In a plate washer, 96 pairs of needles are primed into a tub and soak there between runs. Sizes are from the middle of its pocket, with z = 0 on the deck.

- Hangs in a closed pocket 129.8 x 93.8, corner radius 10, 20.5 deep, in a flat deck.
- Needles cover 101 x 63, centred at y = -2. The longest reach z = -6; the head's flat underside stops at z = +9.
- A plate carrier passes over at z = +9. From y = +53 its toes hang lower.
- Drains over a fixed spigot at (-47, 29), 11.8 across, top at z = -12.2. Its O-ring, centred at z = -15.3, seals in a 12 mm bore. The spigot's flange reaches z = -19.5.
- Inflow up to 2.5 l/min; vacuum draws it off.
- Lifts out by hand. Salt buffers, detergent.
- 300 a year.

The tub must hang, seal and lift out without tools. It is milled from PP, which stands buffers and detergent; 300 a year do not call for a mould.

The rim is 136 x 100, so it rests on the deck by 3.1 all round. The body, 129 x 93, has 0.4 of play in the pocket and drops in easily. The rim's top at z = +5.5 leaves 3.5 under the carrier.

The floor lies at z = -12: 6 below the longest needles and 0.2 above the spigot. It is 7 thick, so that the 12 mm drain bore surrounds the O-ring, and a 0.8 chamfer below leads the ring in. The room is 120 x 84 above and 114 x 78 below a step. It holds about 160 ml, some 4 s of full inflow if the vacuum fails. The floor is flat, so a film stays behind. The rim's edges are rounded by 2 for the hands.

The model, in build123d:

```python
"""Priming tub."""

from build123d import *

DECK = 78
TUB_RIM = (136, 100, 13)
TUB_BODY = (129, 93, 10)
TUB_ROOM = (120, 84, 7)
TUB_SUMP = (114, 78, 7)
TUB_TOP, TUB_STEP, TUB_FLOOR, TUB_LO, TUB_EDGE = 83.5, 75, 66, 59, 2
TUB_DRAIN = (-47, 29)
DRAIN_D = 12
DRAIN_LEAD_IN = 0.8
DOWN = (Align.CENTER, Align.CENTER, Align.MAX)


def hole(d, depth, lead_in=0):
    """At each current place, into the face under it."""
    Cylinder(d / 2, depth, align=DOWN, mode=Mode.SUBTRACT)
    if lead_in:
        Cone(d / 2, d / 2 + lead_in, lead_in, align=DOWN, mode=Mode.SUBTRACT)


def at(point, z=(0, 0, 1), x=None):
    """A place whose z axis, and x axis if given, point that way."""
    return Plane(point, x or ((0, 1, 0) if z[0] else (1, 0, 0)), z).location


NZ = (0, 0, -1)

with BuildPart() as p:
    for size, z0, z1, mode in ((TUB_RIM, DECK, TUB_TOP, Mode.ADD), (TUB_BODY, TUB_LO, DECK, Mode.ADD), (TUB_ROOM, TUB_STEP, TUB_TOP, Mode.SUBTRACT), (TUB_SUMP, TUB_FLOOR, TUB_STEP, Mode.SUBTRACT)):
        with BuildSketch(Plane.XY.offset(z0 - DECK)):
            RectangleRounded(*size)
        extrude(amount=z1 - z0, mode=mode)
    fillet(p.faces().sort_by(Axis.Z)[-1].edges(), TUB_EDGE)
    with Locations(at((*TUB_DRAIN, TUB_LO - DECK), NZ)):                     # drain
        hole(DRAIN_D, TUB_FLOOR - TUB_LO, DRAIN_LEAD_IN)

result = p.part
```
